Before each dip, a blade skims the dross off a cup of molten tin at up to 520 °C. It swings on an 8 mm titanium axle, 73 long, to which it is welded. Measure from the axle's centre, forward and down.

A fork carries the axle. Its arms are 3 thick, 74 apart inside, 20 high, and reach 26 forward. A stop pin between them supports the blade from below: its top is at 20 forward, 2 down.

The cup is 300 long between its raised ends. Its rim is 26 down, and the edge should pass 0.5 above it. At the start of the stroke the cup's front inner edge is 44 forward. The fork then draws the blade backwards, and over a ramp that lifts the edge about 4 mm.

Dross pulls at the edge with up to 3 N; the blade must stay on its pin without a spring. We make 30 machines a year, with one each.

Without a spring, weight has to hold the edge down, so this blade is made thick on purpose. In 4 mm titanium, which tin does not attack, it weighs 0.25 kg, centred about 38 mm ahead of the axle. That is just under 0.1 N m. Over the 25.5 mm drop it resists 3.7 N at the edge, against 3 N of dross. Half the thickness would give half of that and lift.

The lip stands 45 forward, so the stroke begins just ahead of the cup's inner edge, and ends 25.5 down, 0.5 above the rim. It is 296 wide, with 2 mm free at each end.

It is one laser-cut piece with one bend. Titanium cracks in tight bends, hence a 10 mm inside radius, 2.5 thicknesses. Behind the bend a full-width strip stiffens the lip, then narrows to a 57 mm tongue that meets the axle. Two notches reach 29 forward and clear the fork's arms by 3 mm.

CAD program (FreeCAD, mm):

```python
"""Wiper blade. A tongue runs from the axle along -y, widens into a land that is notched for the fork, and turns down into the edge."""

import math

import FreeCAD as App
import Part
from FreeCAD import Vector

TITANIUM_BEND = 2.5  # inside radius in thicknesses, as ASTM B265 gives it for grade 2
FORK = (80, 20, 26)
FORK_T = 3
BLADE, BLADE_REACH, BLADE_DROP, BLADE_LAND, TONGUE_L, AXLE_D = (296, 4), 45, 25.5, 12, 29, 8


def block(x, y, z):
    """A box between two values along each axis."""
    return Part.makeBox(x[1] - x[0], y[1] - y[0], z[1] - z[0], Vector(x[0], y[0], z[0]))


def span(size, middle=0):
    return middle - size / 2, middle + size / 2


AXLE_L = FORK[0] - 2 * FORK_T - 1

w, t = BLADE
bend = TITANIUM_BEND * t

# Section of the folded sheet, with both bend arcs about one centre
x = -w / 2
cy, cz = bend - BLADE_REACH, -t / 2 - bend


def bend_point(r, angle):
    a = math.radians(angle)
    return Vector(x, cy + r * math.cos(a), cz + r * math.sin(a))


inner = [bend_point(bend, a) for a in (180, 135, 90)]
outer = [bend_point(bend + t, a) for a in (90, 135, 180)]
edge_in = Vector(x, -BLADE_REACH, -BLADE_DROP)
edge_out = Vector(x, -BLADE_REACH - t, -BLADE_DROP)
axle_low = Vector(x, -AXLE_D / 2, -t / 2)
axle_high = Vector(x, -AXLE_D / 2, t / 2)

section = Part.Wire([
    Part.LineSegment(edge_in, inner[0]).toShape(),
    Part.Arc(*inner).toShape(),
    Part.LineSegment(inner[2], axle_low).toShape(),
    Part.LineSegment(axle_low, axle_high).toShape(),
    Part.LineSegment(axle_high, outer[0]).toShape(),
    Part.Arc(*outer).toShape(),
    Part.LineSegment(outer[2], edge_out).toShape(),
    Part.LineSegment(edge_out, edge_in).toShape(),
])
p = Part.Face(section).extrude(Vector(w, 0, 0))

for side in (-1, 1):
    for reach, depth in ((w, BLADE_REACH - bend - BLADE_LAND), (FORK[0] / 2 + FORK_T, TONGUE_L)):
        p = p.cut(block(sorted((side * (AXLE_L / 2 - 8), side * reach)), (-depth, 0), span(t)))

result = p.removeSplitter()
Part.show(result)
```
